The rubber diaphragm of our air-driven pump stretches too easily by itself. Design the reinforcement that is moulded into it. All radii are from the diaphragm's axis.

The nitrile is 2.2 mm thick, from radius 12 to 98.5 mm. Its round fold springs from radii 45 and 73 mm and rises 7.5 mm towards the liquid at mid-thickness, with 4 mm radii at its feet. Inside radius 20 mm a recess on the liquid side leaves only the lower 0.95 mm of rubber.

Steel plates grip the centre flat out to radius 37 mm. The rim is clamped from 77 mm outwards by eight M8 bolts, equally spaced at radius 88 mm, in 9 mm holes. Sealing beads stand at radii 23 and 80 mm.

The centre moves up to 17 mm each way, about 175 cycles a minute. At worst 8.3 bar of air pushes from behind with no liquid in front. Liquids are diesel, oil and detergent at up to 50 °C. Each pump has two diaphragms, so we need 6,000 a year.

Rubber alone would balloon at the fold, so a layer has to carry the tension and still bend at every stroke. I use one layer of dipped nylon cloth, 0.3 mm thick. The fold's radius is 16.8 mm at mid-stroke, so 8.3 bar pulls it with 0.83 × 16.8 = 14 N per mm of width. The pull grows as the fold straightens towards the ends of travel. At 17 mm, 44.5 mm of cloth spans the 43.5 mm between plates and rim, an arc of about 59 mm radius, so the pull reaches 0.83 × 59 = 49 N per mm if the cloth doesn't stretch. The cloth's strength must be chosen for that pull, not for 14 N, and is to be tested with 8.3 bar at both ends of travel.

The cloth lies at mid-thickness, where bending strains it least, with 0.95 mm of rubber on each side. It is formed over a raised pad before moulding: through the fold it runs about 36.5 mm over 32 mm of radius, which flat cloth would have to find by stretching.

It begins at radius 20 mm, because further in it would lie bare in the recess. The plates therefore grip 17 mm of it. It ends at 96 mm, which leaves 3.5 mm of cloth outside the bolt holes and 2.5 mm of rubber round the edge. All cut edges lie beyond the sealing beads, away from the liquid.

CAD program (FreeCAD, mm):

```python
"""Diaphragm ply. The cloth that keeps the fold from ballooning under the air behind it."""

from math import acos, cos, radians, sin

import FreeCAD as App
import Part
from FreeCAD import Vector

BOLT_R = 88
BOLTS = 8
M8_CLEAR = 9
FOLD_R, FOLD_H = (45, 73), 7.5
CENTRE_RELIEF_R = 20  # the recess in the rubber's liquid side; further in, the cloth would lie bare
PLY_T, PLY_R = 0.3, (CENTRE_RELIEF_R, 96)
RIM_BOLTS = [(BOLT_R * cos(a), BOLT_R * sin(a)) for a in (radians((k + 0.5) * 360 / BOLTS) for k in range(BOLTS))]


def fold_side(bore, rim, offset):
    """Edges of the fold's profile from bore to rim, offset from its middle line toward +z."""
    inner, outer = FOLD_R
    middle = (inner + outer) / 2
    half = (outer - inner) / 2
    fold_radius = (half**2 + FOLD_H**2) / (2 * FOLD_H)
    fillet = 4

    # the fillets touch the flat and the fold's arc
    angle = acos((fillet + fold_radius - FOLD_H) / (fold_radius + fillet))
    reach = (fold_radius + fillet) * sin(angle)  # from the fold's middle to a fillet's centre
    r = fillet - offset

    def on_fillet(side, a):
        return Vector(middle + side * (reach - r * sin(a)), 0, fillet - r * cos(a))

    start, start_mid, start_end = [on_fillet(-1, a) for a in (0, angle / 2, angle)]
    end_start, end_mid, end = [on_fillet(1, a) for a in (angle, angle / 2, 0)]
    top = Vector(middle, 0, FOLD_H + offset)
    return [
        Part.LineSegment(Vector(bore, 0, offset), start).toShape(),
        Part.Arc(start, start_mid, start_end).toShape(),
        Part.Arc(start_end, top, end_start).toShape(),
        Part.Arc(end_start, end_mid, end).toShape(),
        Part.LineSegment(end, Vector(rim, 0, offset)).toShape(),
    ]


def folded_disc(bore, rim, thick):
    """A layer of the diaphragm between two radii; its fold bulges toward the liquid, +z."""
    t = thick / 2
    upper = fold_side(bore, rim, t)
    lower = fold_side(bore, rim, -t)
    rim_edge = Part.LineSegment(Vector(rim, 0, t), Vector(rim, 0, -t)).toShape()
    bore_edge = Part.LineSegment(Vector(bore, 0, -t), Vector(bore, 0, t)).toShape()
    profile = Part.Face(Part.Wire(upper + [rim_edge] + lower[::-1] + [bore_edge]))
    disc = profile.revolve(Vector(0, 0, 0), Vector(0, 0, 1), 360)

    holes = [Part.makeCylinder(M8_CLEAR / 2, 2 * thick, Vector(x, y, -thick)) for x, y in RIM_BOLTS]
    return disc.cut(holes)


result = folded_disc(*PLY_R, PLY_T)
Part.show(result)
```
